- Job: the front half of the cover round the base of a wheeled lobby robot. It hides wheels and chassis and is seen from close by.
- Datum: floor, the robot's middle plane, and the vertical seam plane where the rear cover meets it.
- Torso: stands inside the top opening at height 348 mm, about 340 wide, its front 74 ahead of the seam. Keep a gap of 3 to 8.
- Wheels: 165 diameter, axle 98 ahead of the seam, outer faces 235 from the middle.
- Chassis plate: front edge 202 ahead of the seam, 30 to 34 high.
- Toe guards: pass under the lower edge, up to 26 high.
- Two sonars: 120 each side of the middle, 252 high. Each clips into a 19 mm hole in a wall of up to 3.8.
- Fixing: no screws through this cover. It is glued inside to four brackets on the chassis: two at the plate's front edge, 76 each side of the middle, and one along the seam on each flank.
- Room: 620 wide, 290 ahead of the seam.
- Knocks from shoes and suitcases; indoors. 120 a year.

The cover is large, curved and visible, and 120 a year justify a simple forming tool but no steel mould. I vacuum form it in ABS, then rout the edges and paint it white. The 3 mm wall is what forming should leave. The sheet has to cover about 0.46 m² of skin and tool ends from a mouth of about 0.17 m², 2.7 times the area, so a 3 mm sheet would end near 1.1 mm. I start from 8 mm, which leaves 3 mm on average.

It leaves the tool straight forward. The flanks therefore narrow from the seam toward the nose, with 3° of draft at the seam itself. The edge stops 0.2 mm short of the seam plane, which leaves room for the rear cover.

The lower edge is routed at 28 mm, 2 mm above the toe guards. The top is routed at 348 mm as an upright collar that clears the torso by about 5 mm in front and 4 mm at the sides.

Each 19 mm sonar hole is drilled square to the skin, so that the sensor's rim can seat. The 3 mm wall leaves up to 0.8 mm under the sonar's clips for paint and curvature. Forming leaves an uneven wall, so where it is thicker at a sonar, it is spot-faced from behind to 3 mm.

The part in CadQuery (millimetres):

```python
"""Base front.

The finished part has x across from the middle plane, y up from the floor and z forward from the seam.
The tables below use the robot's axes instead: z up from the floor, y backward from a line 74 ahead of the seam.
"""

import math
import cadquery as cq

WAIST_Z = 348
BASE_SEAM_Y = 74
SKIRT_Z = 28
WALL = 3  # body and head are formed ABS, the arms rotomoulded PA6
SEAM_GAP = 0.2  # each shell stops so far short of its seam
SIDES = (1, -1)  # the robot's left, right
UP = cq.Vector(0, 0, 1)
FRONT = cq.Vector(0, -1, 0)


def sin(a):
    return math.sin(math.radians(a))


def cos(a):
    return math.cos(math.radians(a))


DRAFT = 3  # of each shell at the seam
BASE_ROWS = [  # the collar clears the torso by 5 in front, 4 at the sides and 6 behind
    (0, 60, 60, (-122, -10), (160, -118, -10), (244, -60, -10), (264, 5, -10), (269, -10), (236, 335, -10), (200, 420, -10), (424, -10)),
    (0, 60, 60, (-150, 35), (172, -148, 35), (272, -80, 35), (287, 5, 35), (292, 35), (254, 340, 35), (216, 438, 35), (442, 35)),
    (0, 60, 60, (-174, 130), (184, -170, 125), (272, -90, 110), (287, 0, 100), (291, 100), (250, 335, 105), (210, 443, 125), (449, 130)),
    (10, 60, 60, (-190, 284), (184, -184, 276), (260, -100, 242), (274, -4, 228), (280, 228), (226, 310, 204), (172, 436, 240), (444, 250)),
    (0, 60, 60, (-104, 324), (180, -98, 318), (224, -42, 298), (228, 12, 296), (232, 298), (196, 290, 284), (146, 392, 308), (404, 316)),
    (0, 50, 60, (-16, 340), (161, -8, 338), (174, 26, 333), (177, 50, 333), (180, 334), (171, 226, 333), (136, 290, 337), (299, 338)),
    (0, 50, 60, (-8, 344), (158, -1, 344), (171, 30, 344), (175, 53, 344), (177, 344), (168, 224, 344), (132, 279, 344), (287, 344)),
    (0, 50, 60, (-7, 370), (158, 0, 370), (171, 30, 370), (175, 53, 370), (177, 370), (168, 224, 370), (132, 279, 370), (287, 370)),
]
SONAR_D = 19
BASE_SONAR = (120, 252)  # x, z


def eased(points, steps, closed):
    """Points on the cubic B-spline of a control polygon; steps: how many to each span."""
    p = [points[-1], *points, *points[:2]] if closed else [points[0] * 2 - points[1], *points, points[-1] * 2 - points[-2]]
    p, out = [v.toTuple() for v in p], []
    for k in range(len(p) - 3):
        for i in range(steps):
            t = i / steps
            w = ((1 - t) ** 3, 3 * t**3 - 6 * t * t + 4, -3 * t**3 + 3 * t * t + 3 * t + 1, t**3)
            out.append(cq.Vector(*(sum(f * v[c] for f, v in zip(w, p[k : k + 4])) / 6 for c in range(3))))
    return out if closed else [*out, points[-1]]


def beside(a, b, soft):
    """The control point that holds a crease at a, on the way to b."""
    return a + (b - a) * min(soft / (b - a).Length, 1 / 3)


def creased(points, softness):
    """A control polygon with creases at the numbered points; a softness of 60 rounds a corner right out."""
    out = []
    for k, p in enumerate(points):
        if softness.get(k):
            a, b = beside(p, points[k - 1], softness[k]), beside(p, points[k + 1], softness[k])
            out += [a, p + ((a + b) * 0.5 - p) * (0.5 * (softness[k] / 60) ** 2), b]
        else:
            out.append(p)
    return out


def both_sides(half):
    return half + [cq.Vector(-p.x, p.y, p.z) for p in half[-2:0:-1]]


def body_ring(row):
    _, corner_soft, flank_soft, front, corner, cheek, flank, seam, rear, hip, back = row
    front, back, corner, hip = cq.Vector(0, *front), cq.Vector(0, *back), cq.Vector(*corner), cq.Vector(*hip)
    crown = lambda mid, end: cq.Vector(0.6 * end.x, mid.y + 0.2 * (end.y - mid.y), mid.z + 0.2 * (end.z - mid.z))
    half = [
        front,
        crown(front, corner),
        corner,
        cq.Vector(*cheek),
        cq.Vector(*flank),
        cq.Vector(seam[0], BASE_SEAM_Y, seam[1]),
        cq.Vector(*rear),
        hip,
        crown(back, hip),
        back,
    ]
    half = creased(half, {2: corner_soft, 4: flank_soft, 5: 2, 6: flank_soft})
    return [*half[:9], (half[8] + half[9]) * 0.5, *half[9:12], (half[11] + half[12]) * 0.5, *half[12:]]


def drafted(halves, pull, seam=11):
    """The whole cage from its half rings, with draft on the two ribs at each side of the seam."""
    for j, half in enumerate(halves):
        out = (halves[min(j + 1, len(halves) - 1)][seam] - halves[max(j - 1, 0)][seam]).cross(pull).normalized()
        for k in range(seam - 2, seam + 3):
            reach = half[k] - half[seam]
            half[k] = half[k] - out * (reach.dot(out) + abs(reach.dot(pull)) * sin(DRAFT))
    return [both_sides(half) for half in halves]


def surface(cage, around, along, softness):
    """Rings of points on the smooth surface of a control cage; softness gives the creases of each rib, counted from the front."""
    ribs = [creased(list(rib), softness(min(k, len(cage[0]) - k))) for k, rib in enumerate(zip(*cage))]
    return [eased(list(ring), around, True) for ring in zip(*(eased(rib, along, False) for rib in ribs))]


def inward(rings, depth):
    """The rings moved into the body along its normals."""

    def way(a, p, b):
        if a is p or b is p:
            return b - a
        return (p - a) * ((b - p).Length / (p - a).Length) + (b - p) * ((p - a).Length / (b - p).Length)

    out = []
    for j, ring in enumerate(rings):
        below, above = rings[max(j - 1, 0)], rings[min(j + 1, len(rings) - 1)]
        normals = [way(ring[i - 1], p, ring[(i + 1) % len(ring)]).cross(way(below[i], p, above[i])).normalized() for i, p in enumerate(ring)]
        out.append([p - n * depth for p, n in zip(ring, normals)])
    return out


def lofted(rings):
    """The solid through the rings, with its ends flat and level."""

    def flat(ring):
        level = sum(q.z for q in ring) / len(ring)
        return [cq.Vector(p.x, p.y, level) for p in ring]

    rings = [flat(rings[0]), *rings[1:-1], flat(rings[-1])]
    return cq.Solid.makeLoft(
        [cq.Wire.assembleEdges([cq.Edge.makeSpline(ring, periodic=True, parameters=list(range(len(ring) + 1)))]) for ring in rings]
    )


def base_rings():
    creases = lambda rib: {k: row[0] * min(max(rib - 2, 1), 6) for k, row in enumerate(BASE_ROWS)}  # the crease fades toward the sides
    return surface(drafted([body_ring(row) for row in BASE_ROWS], FRONT), 2, 4, creases)


def circle(d, count):
    return [(d / 2 * cos(360 * k / count), d / 2 * sin(360 * k / count)) for k in range(count)]


def on_skin(body, inside, way, seat):
    """The workplane where a line from inside leaves the body, z out; in a hollow it is lifted until a seat of that diameter bears."""

    def leave(start, along):
        within = cq.Edge.makeLine(start, start + along * 500).intersect(body)
        return max((v.Center() for v in within.Vertices()), key=lambda p: p.dot(along))

    point = leave(inside, way)
    out = cq.Workplane(obj=body).faces("%BSPLINE").val().normalAt(point)
    frame = cq.Plane(point, UP.cross(out), out)
    rim = [leave(frame.toWorldCoords((x, y, -10)), out) for x, y in circle(seat, 8)]
    lift = max([0, *((p - point).dot(out) for p in rim)])
    return cq.Workplane(frame).workplane(offset=lift)


rings = base_rings()
body = lofted(rings)

front_half = (
    cq.Workplane("XZ", origin=(0, BASE_SEAM_Y - SEAM_GAP, 0))
    .moveTo(0, (SKIRT_Z + WAIST_Z) / 2)
    .rect(700, WAIST_Z - SKIRT_Z)
    .extrude(500 - SEAM_GAP)
)
shell = cq.Workplane(obj=body).intersect(front_half).cut(cq.Workplane(obj=lofted(inward(rings, WALL))))

for s in SIDES:
    sonar = on_skin(body, cq.Vector(s * BASE_SONAR[0], 100, BASE_SONAR[1]), FRONT, 23)
    shell = shell.cut(sonar.workplane(offset=-9).circle(SONAR_D / 2).extrude(12))

# from the robot's axes to the part's own
result = shell.translate((0, -BASE_SEAM_Y, 0)).rotate((0, 0, 0), (1, 0, 0), -90)
```
